An aluminium piston, 31.4 mm in diameter, slides in a honed 32 mm aluminium bore and must never touch it. Two wear rings, 37 mm apart, carry it, each in a groove 5.2 mm wide with a 29 mm floor. The piston is one piece, so a ring has to pass over its full diameter to reach the groove. It travels 100 mm at up to 150 mm/s, about ten times a minute for two shifts a day, with little or no fresh grease. The side load on one ring reaches 36 N. With two in each cylinder, 4,000 rings are needed a year.

With 4,000 a year of one small shape, sliding nearly dry on aluminium, I mould the ring in acetal.

Outside it measures 31.85 mm. That leaves 0.075 mm to the bore all round and stands 0.225 mm proud of the piston, so the ring touches long before the metal does. The bore is 29 mm to sit on the groove's floor, and the 5 mm width leaves 0.2 mm in the groove. Over its projected area the load is 36 / (31.85 x 5) = 0.23 MPa, which is light for acetal.

A closed ring could not pass the piston, so it has a slit. Spread over 31.4 mm the slit opens from 1.5 to about 9 mm, and the 1.4 mm wall is strained by less than 1%, which it springs back from. The slit also takes up growth: 40 degrees of warming lengthens the ring by about 0.4 mm. The gate lies opposite the slit, so both arms fill evenly.

CAD program (FreeCAD, mm):

```python
"""Guide ring. A slit wear ring that is spread into its groove in the piston."""

import FreeCAD as App
import Part
from FreeCAD import Vector

RING_D, RING_SEAT_D, RING_W, RING_GAP = 31.85, 29, 5, 1.5

ring = Part.makeCylinder(RING_D / 2, RING_W).cut(Part.makeCylinder(RING_SEAT_D / 2, RING_W))
ring = ring.cut(Part.makeBox(RING_D, RING_GAP, RING_W, Vector(0, -RING_GAP / 2, 0)))

result = ring
Part.show(result)
```
